- Closes one end of an outdoor electronics enclosure, IP54.
- The neighbour is one folded sheet that makes floor, front and rear wall: 440 mm long and 209 mm high outside, 1.5 mm thick, 3 mm outer bend radius. Its top edges turn inward as 22 mm rims.
- Datum: this wall's outer face, its bottom edge and its front edge.
- A lid presses a foam gasket on a level rim all round the top. At this end it takes two M5 screws from above, 13 mm in from the outer face, at 50 and 390 mm from the front.
- Seven 5 mm cables enter 35 mm from the front, at heights of 58 to 142 mm in steps of 14. Their rubber grommets suit an 8 mm hole in a 1.5 mm panel.
- 10 a year.

The grommets settle the sheet at 1.5 mm, the same as the neighbour, which also makes the corner seams easy to weld. DC01 folds and welds well, and powder coating after welding covers the seams.

The outline copies the neighbour's end, 440 × 209 mm with 3 mm corners, so the wall lies flush on it and is welded along three sides. The top edge folds inward to a 22 mm rim that continues the gasket's land at the same height. The fold stops short of both corners, where the neighbour's rims already lie, and small reliefs keep the bend from tearing. With only the three sides welded, each relief would leave a hole of 1.5 × 3 mm into the enclosure, below the neighbour's rim and outside the gasket, which would miss IP54. So before coating, both reliefs are filled by TIG with filler rod, the 0.3 mm slits at the rim's ends and the short seams on top of the corners are welded shut too, and all are ground flush for the gasket. The model shows the sheet as folded, before any welding, so the reliefs and slits are open in it.

Two 6.4 mm holes in the rim take M5 clinch nuts, because 1.5 mm of sheet is too thin for a thread. The cable holes are cut at 8.2 mm, which leaves room for the coat.

The part in CadQuery (millimetres):

```python
"""Enclosure right side. It lies on its outer face at z = 0, and y is up from its bottom edge; x = 0 is the middle of its length, with the front edge at x = -220."""

import math

import cadquery as cq

CLINCH = {4: (5.4, 7.9), 5: (6.4, 8.7)}  # self-clinching nuts by thread: hole, body
CASE = (600, 440, 209)
CASE_T = 1.5
CASE_RIM = 22
LID_INSET = 13
LID_SCREWS = (CASE[0] - 2 * LID_INSET, CASE[1] - 2 * 50)
ENTRY_Y, ENTRY_Z, ENTRY_PITCH, ENTRY_WAYS = -185, 100, 14, 7


def mirrored(half):
    """A whole outline from its half at +x."""
    return [*half, *[(-x, y) for x, y in reversed(half)]]


ENTRY_ZS = [ENTRY_Z + ENTRY_PITCH * (k - ENTRY_WAYS // 2) for k in range(ENTRY_WAYS)]
RUBBER_GROMMET_HOLE = 8  # hole in the panel

t, (_, wide, high) = CASE_T, CASE
half = wide / 2 - CASE_RIM - 0.3  # these slits, the bend's reliefs and the seams on top of the corners are welded shut before coating, and ground flush

panel = (
    cq.Workplane("XY")
    .polyline(mirrored([(wide / 2, 0), (wide / 2, high), (half + t, high), (half + t, high - 3 * t), (half, high - 3 * t), (half, high - 2 * t)]))
    .close()
    .pushPoints([(ENTRY_Y, z) for z in ENTRY_ZS])
    .circle((RUBBER_GROMMET_HOLE + 0.2) / 2)
    .extrude(t)
    .edges("|Z and (<X or >X)")
    .fillet(2 * t)
)

# The bend and the rim, in section
y, z, s = high - 2 * t, 2 * t, math.sqrt(0.5)  # the bend's middle
rim = (
    cq.Workplane("YZ")
    .moveTo(y, 0)
    .threePointArc((y + 2 * t * s, z - 2 * t * s), (high, z))
    .lineTo(high, CASE_RIM)
    .lineTo(high - t, CASE_RIM)
    .lineTo(high - t, z)
    .threePointArc((y + t * s, z - t * s), (y, t))
    .close()
    .extrude(half, both=True)
)
screw_holes = (
    cq.Workplane("XZ", origin=(0, high, 0))
    .pushPoints([(way * LID_SCREWS[1] / 2, LID_INSET) for way in (-1, 1)])
    .circle(CLINCH[5][0] / 2)
    .extrude(t)
)

result = panel.union(rim.cut(screw_holes))
```
